- Job: closes the underside of a small servo and traps its circuit board and cable grommet.
- Datum: centre of the rim plane, x along the case, depths downward.
- Case above: 40.7 × 19.7 mm, corners R1.2. Its ribs at x = −14.05 and 2.25 reach 0.8 mm below the rim, outer faces 17.6 mm apart.
- Four 2 mm screws come from below at x = ±18.15, y = ±7.65; heads 3.5 mm across and 1.4 mm high, not to stand proud.
- Board: 1 mm thick, underside at depth 1.9 mm, corners cut away to 4.5 mm from the case's outer faces; parts hang up to 2 mm below it.
- Grommet at the −x end: neck seat 5.6 × 3 mm, half of it below the rim; the rubber neck is 3.5 mm high when free.
- Room: 6 mm deep.
- Indoor dust, knocks, tugs on the cable.
- 40,000 a year.

A shallow tray with holes, ledges and a cable notch suits injection moulding. Glass-filled nylon keeps 1 mm walls stiff under the screws. The tray is 5.5 mm deep and parts at its rim, with 0.6° of draft outside.

The screw heads sit in corner notches 2 mm deep, 0.6 mm below the surface, with 3.5 mm of plastic above them to clamp. The 1 mm walls round these notches stop at the board's height, so their tops are the ledges that carry it, and no separate posts are needed. Below the board, 2.4 mm remains above a 1.2 mm floor, which clears the hanging parts.

The inside is 17.7 mm wide, so the ribs of the case locate the cover with 0.05 mm a side. Half of the grommet's seat is cut in the end wall, and closing the cover squeezes the neck onto the cable. The lower end edges are bevelled, and the floor is bevelled inside to keep thickness there.

The model, in CadQuery:

```python
"""Bottom cover. Origin on the bottom face, under the servo's output shaft, z up; the brief's datum lies at x = 10.25, z = 5.5."""

import cadquery as cq

CASE_L, CASE_W, CASE_R = 40.7, 19.7, 1.2
SHAFT_FROM_END = 10.1
CASE_MID = CASE_L / 2 - SHAFT_FROM_END
CASE_END = CASE_L - SHAFT_FROM_END
WALL, FLOOR = 1.0, 1.2
DRAFT, ROOT_R = 0.6, 0.3
COVER_SEAM = 5.5
COVER_CHAMFER, COVER_END_CHAMFER = 0.7, 1.8
DIMPLE_D, DIMPLE_DEPTH = 3, 0.2  # in the middle of the bottom face
CASE_SCREW_INSET, CASE_SCREW_SEAT = 2.2, 2
CORNER_R = 2  # boss round each case screw
TAPPER_CLEAR = 2.2
GROMMET_SEAT = (5.6, 3)
BOARD_Z = 3.6
CASE_SCREWS = [(CASE_MID + i * (CASE_L / 2 - CASE_SCREW_INSET), j * (CASE_W / 2 - CASE_SCREW_INSET)) for i in (-1, 1) for j in (-1, 1)]


def corner_blocks(z, height, corner_r=CORNER_R):
    """Rounded blocks over the four case corners, each reaching round its screw."""
    reach = CASE_SCREW_INSET + corner_r
    return (
        cq.Workplane("XY", origin=(CASE_MID, 0, z))
        .rarray(CASE_L, CASE_W, 2, 2)
        .rect(2 * reach, 2 * reach)
        .extrude(height)
        .edges("|Z")
        .fillet(corner_r)
    )


def room(z, height, corner_r=CORNER_R):
    """The room inside the case walls and the four screw bosses."""
    return (
        cq.Workplane("XY", origin=(CASE_MID, 0, z))
        .rect(CASE_L - 2 * WALL, CASE_W - 2 * WALL)
        .extrude(height)
        .cut(corner_blocks(z, height, corner_r))
    )


def lead_notch():
    """The grommet's seat in the end wall, half in the cover and half in the case above."""
    return (
        cq.Workplane("YZ", origin=(-SHAFT_FROM_END, 0, COVER_SEAM))
        .rect(*GROMMET_SEAT)
        .extrude(2 * WALL)
        .edges("|X")
        .fillet(0.5)
    )


case_outline = cq.Sketch().rect(CASE_L, CASE_W).vertices().fillet(CASE_R)
cover = (
    cq.Workplane("XY", origin=(CASE_MID, 0, COVER_SEAM))
    .placeSketch(case_outline)
    .extrude(-COVER_SEAM, taper=DRAFT)
    .faces("<Z")
    .edges()
    .chamfer(COVER_CHAMFER)
)
end_chamfers = (
    cq.Workplane("XZ")
    .pushPoints([(-SHAFT_FROM_END, 0), (CASE_END, 0)])
    .polygon(4, 2 * COVER_END_CHAMFER)
    .extrude(CASE_W, both=True)
)
cover = cover.cut(end_chamfers)

# The board lies on the steps over the four screw heads
cover = cover.cut(room(BOARD_Z, COVER_SEAM - BOARD_Z))
cover = cover.cut(room(FLOOR, BOARD_Z - FLOOR, corner_r=CORNER_R + WALL))

at_floor = cq.selectors.BoxSelector(
    (-CASE_L, -CASE_W, FLOOR - 0.1), (CASE_L, CASE_W, FLOOR + 0.1)
)
cover = cover.edges("|Y").edges(at_floor).edges("<X or >X").chamfer(WALL)
cover = cover.edges("|X").edges(at_floor).fillet(ROOT_R)

cover = cover.cut(corner_blocks(0, CASE_SCREW_SEAT))
cover = cover.cut(
    cq.Workplane("XY").pushPoints(CASE_SCREWS).circle(TAPPER_CLEAR / 2).extrude(COVER_SEAM)
)
cover = cover.cut(
    cq.Workplane("XY").center(CASE_MID, 0).circle(DIMPLE_D / 2).extrude(DIMPLE_DEPTH)
)
cover = cover.cut(lead_notch())

result = cover
```
